In a dry thruster pod, a motor turns a magnet rotor round a sealed plastic cup. This part holds the motor in line with the cup.

Depths are from the pod's mouth.
- Cup: male thread M27 x 1 from 14 to 20 mm, behind a shoulder at 14 mm. The plastic under the thread is 6 mm thick.
- Motor: 28 mm across, face at 49 mm, 10 mm pilot, two M3 threads 19 mm apart.
- Rotor: 25 mm across from 21.5 to 39.5 mm, then a 12 mm hub with an M3 set screw at 42.5 mm. It is fitted after the motor.
- Pod: bored 31 mm down to 24 mm; deeper, it is raw 30 mm tube, slightly out of true from welding.
- Torque: 0.12 N m at peak, in both directions. Nothing may unscrew.
- 100 a year.

The rotor runs close round the cup, so thread and motor pilot must share one axis. Turning cuts both in one chucking, and 6061 is light and easy to thread.

The body is a sleeve of 29 mm with a 26 mm bore, 0.5 mm clear of the rotor and 0.5 mm clear of the raw tube. Only the front rim is thicker, at 29.8 mm, to leave metal outside the M27 thread. It lies wholly in the part of the pod that is bored true.

The floor is 2.5 mm thick, with the 10 mm pilot bore and two 3.4 mm screw holes. A 5 mm hole in the side lets a key reach the rotor's set screw.

A hand-tight thread could unscrew when the motor reverses, so an M3 set screw goes through the rim into the cup. At peak torque it takes 0.12 / 0.0135 = 9 N. Its hole is drilled and tapped once both parts are tight: through the rim, then blind into the cup, 5 mm deep from the rim's outside. Under the drill's tip, that leaves over 1.5 mm of plastic; a hole right through the cup would flood the pod.

The part in CadQuery (millimetres):

```python
"""Motor carrier."""

import cadquery as cq

CLEAR = {2: 2.4, 3: 3.4, 4: 4.5, 5: 5.5, 6: 6.6}  # ISO 273
POD_BORE = 30
PLUG_DEPTH = 14
CAN_THREAD = 27
MOTOR_FACE = -49
MOTOR_PILOT = 10
MOTOR_SCREW_Y = 9.5
CARRIER_FLOOR = -46.5
CARRIER_D = POD_BORE - 1
CARRIER_BORE = 26
GRUB_D = 5
GRUB_Z = -42.5
CARRIER_THREAD_END, CARRIER_RIM = -21, POD_BORE - 0.2  # the rim lies in the pod's bored seat; only the slimmer body enters the raw tube
FOOT_CHAMFER = 0.5
RIM_CHAMFER = 0.2
CARRIER = [
    (MOTOR_PILOT / 2, MOTOR_FACE),
    (CARRIER_D / 2 - FOOT_CHAMFER, MOTOR_FACE),
    (CARRIER_D / 2, MOTOR_FACE + FOOT_CHAMFER),
    (CARRIER_D / 2, CARRIER_THREAD_END - 2),
    (CARRIER_RIM / 2, CARRIER_THREAD_END - 1),
    (CARRIER_RIM / 2, -PLUG_DEPTH - RIM_CHAMFER),
    (CARRIER_RIM / 2 - RIM_CHAMFER, -PLUG_DEPTH),
    (CAN_THREAD / 2 + RIM_CHAMFER, -PLUG_DEPTH),
    (CAN_THREAD / 2, -PLUG_DEPTH - RIM_CHAMFER),
    (CAN_THREAD / 2, CARRIER_THREAD_END),
    (CARRIER_BORE / 2, CARRIER_THREAD_END),
    (CARRIER_BORE / 2, CARRIER_FLOOR),
    (MOTOR_PILOT / 2, CARRIER_FLOOR),
]
CARRIER_LOCK_D = 3  # a thread is drawn at its major diameter
CARRIER_LOCK_Z = -17

piece = cq.Workplane("XZ").polyline(CARRIER).close().revolve(360, (0, 0), (0, 1))

motor_screws = (
    cq.Workplane("XY", origin=(0, 0, MOTOR_FACE - 0.5))
    .pushPoints([(0, -MOTOR_SCREW_Y), (0, MOTOR_SCREW_Y)])
    .circle(CLEAR[3] / 2)
    .extrude(CARRIER_FLOOR - MOTOR_FACE + 1)
)

# radial holes through the +x wall only
grub = cq.Workplane("YZ", origin=(0, 0, GRUB_Z)).circle(GRUB_D / 2).extrude(POD_BORE / 2)
lock = cq.Workplane("YZ", origin=(0, 0, CARRIER_LOCK_Z)).circle(CARRIER_LOCK_D / 2).extrude(POD_BORE / 2)

result = piece.cut(motor_screws).cut(grub).cut(lock)
```
